Please design the hollow hub that joins a robot's forearm to its roll bearing. All positions are along the roll axis, from the bearing's rear face.

- Crossed roller bearing, 80 mm bore, from 0 to 16.
- Behind it, the roll gear bears on the inner ring and has an 80 mm recess 6.5 mm deep.
- A seal's lip for a 90 mm shaft runs between 19 and 27.
- The forearm's rear face is at 29, with a 90 mm recess whose floor is at 32.

Gear, bearing ring, hub and forearm must turn as one. A 50 mm bore stays clear for the torch cable, and a 9.5 mm wire bundle must pass beside it, threaded through with its motor plugs on (Micro-Fit 2x3 and JST PHD 2x4).

The forearm's weight and load bend the joint with about 120 N m, twice that in a hard stop; the roll torque peaks at 78 N m. 4,000 a year.

Everything here is round and stacked on one axis, so the hub is turned, from heat-treated 42CrMo4 tube. The bearing seat and the seal's track are ground.

It is 80 mm in diameter from −6 to 16 and 90 mm from there to 32. The step is the shoulder for the inner ring. The rear end stops 0.5 mm short of the gear's recess floor, so the clamping force goes through the ring.

Seven M6 screws on a 68 mm circle pass through gear and hub into the forearm. Evenly spaced, the worst one would see 4 × 240 / (7 × 0.068) = 2 kN at 240 N m. One of the eight places has no screw, which raises this to 2.4 kN for the two beside it, still well under their preload.

The eighth place on the circle is a curved slot, 10 mm wide, for the wires. It leaves only 1.5 mm of steel under the bearing seat over that short arc. I accept this, as a larger bearing would make the whole barrel larger.

The model, in build123d:

```python
"""Roll hub, along x. The bearing's rear face, the brief's zero, is at x = 174. The fork is the forearm."""

import math
from collections import namedtuple
from build123d import *

TORCH_BORE = 50
CENTRE = (0, 0)
LEAD_IN = 0.5
SLIP = 0.04
WAYS = {"+X": (1, 0, 0), "-X": (-1, 0, 0), "+Y": (0, 1, 0), "-Y": (0, -1, 0), "+Z": (0, 0, 1), "-Z": (0, 0, -1)}
PITCH = {3: 0.5, 4: 0.7, 5: 0.8, 6: 1, 8: 1.25, 10: 1.5, 12: 1.75, 16: 2}
CLEARANCE = {3: 3.4, 4: 4.5, 5: 5.5, 6: 6.6, 8: 9, 10: 11, 16: 18}
DRILL_POINT = 140
Bolts = namedtuple("Bolts", "way level spots size length grip")  # level: where the thread begins
Holes = namedtuple("Holes", "way level spots kind d depth drilled head lift sink", defaults=(0, 0, 0, 0))
Groove = namedtuple("Groove", "way top floor r width angles")  # round the axis; without angles, all round
Round = namedtuple("Round", "axis start outside inside")  # outside, inside: (diameter, level at which it ends)


def point(way, level, spot=CENTRE):
    u, v = spot
    return {"X": (level, u, v), "Y": (u, level, v), "Z": (u, v, level)}[way[-1]]


def site(way, level, spot=CENTRE, turn=0):
    """The place on a face, with z along way."""
    across = (0, 1, 0) if way[1] == "X" else (1, 0, 0)
    return Location(Plane(point(way, level, spot), across, WAYS[way])) * Rot(0, 0, turn)


def polar(r, angle, centre=CENTRE):
    return centre[0] + r * math.cos(math.radians(angle)), centre[1] + r * math.sin(math.radians(angle))


def ring(pcd, count, phase=0, centre=CENTRE):
    return [polar(pcd / 2, phase + 360 * k / count, centre) for k in range(count)]


def spun(points):
    """A solid of revolution about z from (radius, z) corners."""
    corners = [p for p, q in zip(points, points[1:] + points[:1]) if p != q]
    return Solid.revolve(Face(Wire.make_polygon([(r, 0, z) for r, z in corners])), 360, Axis.Z)


def drill(*sets):
    """Cuts sets of holes into the piece being built."""
    cutters = []
    for h in sets:
        core = (h.d - PITCH[h.d] if h.kind == "tap" else h.d - 0.2 * (h.kind == "ream")) / 2
        mouth = [(0, h.lift), (h.head / 2, h.lift), (h.head / 2, 0), (h.d / 2, 0)] if h.head else [(0, h.lift), (h.d / 2, h.lift)]
        if h.sink:
            mouth[-1:] = [(h.d / 2 + h.sink, mouth[-1][1]), (h.d / 2 + h.sink, 0), (h.d / 2, -h.sink)]
        tip = core / math.tan(math.radians(DRILL_POINT / 2))
        floor = [(core, -h.depth), (core, -h.drilled), (0, -h.drilled - tip)] if h.drilled else [(0, -h.depth)]
        cutter = spun(mouth + [(h.d / 2, -h.depth)] + floor)
        cutters += [site(h.way, h.level, spot) * cutter for spot in h.spots]
    add(cutters, mode=Mode.SUBTRACT)


def groove(g):
    """Cuts a ring groove or a curved slot into the piece being built."""
    with BuildSketch(Plane(site("+" + g.way[1], g.floor))) as sketch:
        if g.angles:
            SlotArc(Edge.make_circle(g.r, start_angle=g.angles[0], end_angle=g.angles[1]), g.width)
        else:
            Circle(g.r + g.width / 2)
            Circle(g.r - g.width / 2, mode=Mode.SUBTRACT)
    extrude(sketch.sketch, abs(g.top - g.floor), WAYS[g.way], mode=Mode.SUBTRACT)


def contour(piece, side):
    """(radius, level) corners along the outside (1) or the inside (-1) of a turned piece, its edges broken."""
    steps = piece.outside if side > 0 else piece.inside or [(0, piece.outside[-1][1])]
    points, level = [], piece.start
    for k, (d, end) in enumerate(steps):
        first = d and (k == 0 or side * (d - steps[k - 1][0]) > 2 * LEAD_IN)
        last = d and (k == len(steps) - 1 or side * (d - steps[k + 1][0]) > 2 * LEAD_IN)
        points += [(d / 2 - side * LEAD_IN, level), (d / 2, level + LEAD_IN)] if first else [(d / 2, level)]
        points += [(d / 2, end - LEAD_IN), (d / 2 - side * LEAD_IN, end)] if last else [(d / 2, end)]
        level = end
    return points


def turned(piece):
    return site("+" + piece.axis, 0) * spun(contour(piece, 1) + contour(piece, -1)[::-1])


BARREL_FRONT = 190
FORK_X = 203
ROLL_BEARING = (80, 120, 16)
ROLL_BEARING_X = BARREL_FRONT - ROLL_BEARING[2]
FORK_BOLTS = Bolts("-X", FORK_X + 3, ring(68, 8, 90)[1:], 6, 80, 68)
WIRE_SLOT_R, WIRE_SLOT_W, WIRE_SLOT_ANGLES = 33.5, 10, (78, 102)  # takes the place of the eighth screw
FORK_SLOT = Groove("-X", FORK_BOLTS.level, 242, WIRE_SLOT_R, WIRE_SLOT_W, WIRE_SLOT_ANGLES)
HUB_X = ROLL_BEARING_X - 6
ROLL_HUB = Round("X", HUB_X, [(ROLL_BEARING[0], BARREL_FRONT), (90 - SLIP, FORK_BOLTS.level)], [(TORCH_BORE, FORK_BOLTS.level)])


def fork_passages(start, end):
    """The holes for the fork's screws and the slot for the wrist's wires, through a piece between two levels."""
    return [Holes("-X", start, FORK_BOLTS.spots, "drill", CLEARANCE[FORK_BOLTS.size], end - start), FORK_SLOT._replace(top=start, floor=end + 0.3)]


ROLL_HUB_HOLES = fork_passages(HUB_X, FORK_BOLTS.level)


def pierce(features):
    """Cuts sets of holes and slots into the piece being built."""
    for feature in features:
        (groove if isinstance(feature, Groove) else drill)(feature)


profile = ROLL_HUB
holes = ROLL_HUB_HOLES

with BuildPart() as piece:
    add(turned(profile))
    pierce(holes)

result = piece.part
```
